The signal cable of a robot motor enters the encoder housing from the side and must then climb along the motor. Design the outlet that guides and seals it. The datum is the centre between its two screws, on a flat seat; "up" is along the shaft toward the front.
- M3 screws sit 9.5 mm either side of the datum.
- The seat ends 11.5 mm above the datum.
- A window in the seat, 6 mm wide and 11.5 mm high, is centred 0.5 mm up. A six-way plug passes through it.
- A foam gasket, 13 × 17 mm and 1.5 mm thick, surrounds the window and wants one third squeeze.
- The cable is 4.5 mm thick, in a rubber bush of 6.5 mm. It leaves 37 degrees up from straight out.
- A 7.4 mm flange crimped on the cable must find a wall to pull against.
- Stay within 20 mm of the seat. Oil mist, IP65. 8,000 a year.

A small closed shape with a slanted face calls for moulding, and PBT-GF30 stands oil and heat.

A base plate of 27 × 22 × 2.5 mm takes the screws. A hollow block 11 mm wide rises from it, cut off at 37 degrees so that the cable meets its wall squarely. The block's highest edge is 12.8 mm off the seat, and its lower side slopes back to the plate. Walls are 1.5 mm, and the crimped flange bears on the inside of the slanted one.

The block and its room both draw straight off the seat with 1 degree of draft. Only the cable's hole lies across that direction. A slanting slide for one hole is not worth its complication, so the 6.5 mm hole is drilled in a jig.

Under the plate, a rebate 1 mm deep leaves 0.2 mm round the gasket. It squeezes the foam from 1.5 to 1 mm while the plate itself clamps solid.

The part in CadQuery (millimetres):

```python
"""Encoder hood. The origin is the datum between the screws, on the seat; y points up along the shaft, z straight out from the seat."""

from math import cos, radians, sin
import cadquery as cq

INNER_DRAFT = 3
MOULD_DRAFT = 1
CLEAR_D = {3: 3.4, 4: 4.5, 5: 5.5}
GASKET_ROOM = 1
GASKET_PLAY = 0.2
ENCODER_CABLE_D = 4.5
BUSH_WALL = 1
PLATE_R = 3
OUTLET_WALL = 1.5
HOOD_PLATE_W = 27
HOOD_PLATE_H = 22
HOOD_PLATE_T = 2.5
HOOD_SCREW_X = 9.5
HOOD_W, HOOD_Y, HOOD_TIP, HOOD_SLANT, HOOD_MOUTH = 11, (-6.5, 7.5), (-3, 12.8), 37, 6
HOOD_GASKET = (13, 17)
HOOD_SCREW_POINTS = [(side * HOOD_SCREW_X, 0) for side in (-1, 1)]


def hood_gasket_outline(grow=0.0):
    return (
        cq.Sketch()
        .rect(HOOD_GASKET[0] + 2 * grow, HOOD_GASKET[1] + 2 * grow)
        .vertices()
        .fillet(PLATE_R + grow)
        .reset()
    )


def hood_rebate():
    return (
        cq.Workplane("XY", origin=(0, sum(HOOD_Y) / 2, 0))
        .placeSketch(hood_gasket_outline(GASKET_PLAY))
        .extrude(GASKET_ROOM, taper=INNER_DRAFT)
    )


HOOD_FACE = cq.Plane((0, *HOOD_TIP), (1, 0, 0), (0, sin(radians(HOOD_SLANT)), cos(radians(HOOD_SLANT))))
HOOD_CABLE = cq.Plane(HOOD_FACE.toWorldCoords((0, HOOD_MOUTH, 0)), HOOD_FACE.xDir, HOOD_FACE.zDir)


def hood_block(wall):
    """The hood's slanted block, or the room inside it."""
    chin = cq.Vector(0, HOOD_TIP[0] - HOOD_Y[0], HOOD_TIP[1] - HOOD_PLATE_T)
    chin_face = cq.Plane((0, *HOOD_TIP), (1, 0, 0), (0, -chin.z, chin.y))
    block = (
        cq.Workplane("XY", origin=(0, sum(HOOD_Y) / 2, 0))
        .rect(HOOD_W - 2 * wall, HOOD_Y[1] - HOOD_Y[0] - 2 * wall)
        .extrude(HOOD_TIP[1] + 1, taper=MOULD_DRAFT)
    )
    for face in (HOOD_FACE, chin_face):
        block = block.cut(cq.Workplane(face).workplane(offset=-wall).rect(60, 60).extrude(30))
    return block


def hood_moulding():
    return (
        cq.Workplane("XY")
        .box(HOOD_PLATE_W, HOOD_PLATE_H, HOOD_PLATE_T, centered=(True, True, False))
        .edges("|Z")
        .fillet(PLATE_R)
        .faces(">Z")
        .workplane(origin=(0, 0, 0))
        .pushPoints(HOOD_SCREW_POINTS)
        .hole(CLEAR_D[3])
        .union(hood_block(0))
        .cut(hood_block(OUTLET_WALL))
        .cut(hood_rebate())
    )


cable_hole = cq.Workplane(HOOD_CABLE).circle(ENCODER_CABLE_D / 2 + BUSH_WALL).extrude(-OUTLET_WALL)

result = hood_moulding().cut(cable_hole)
```
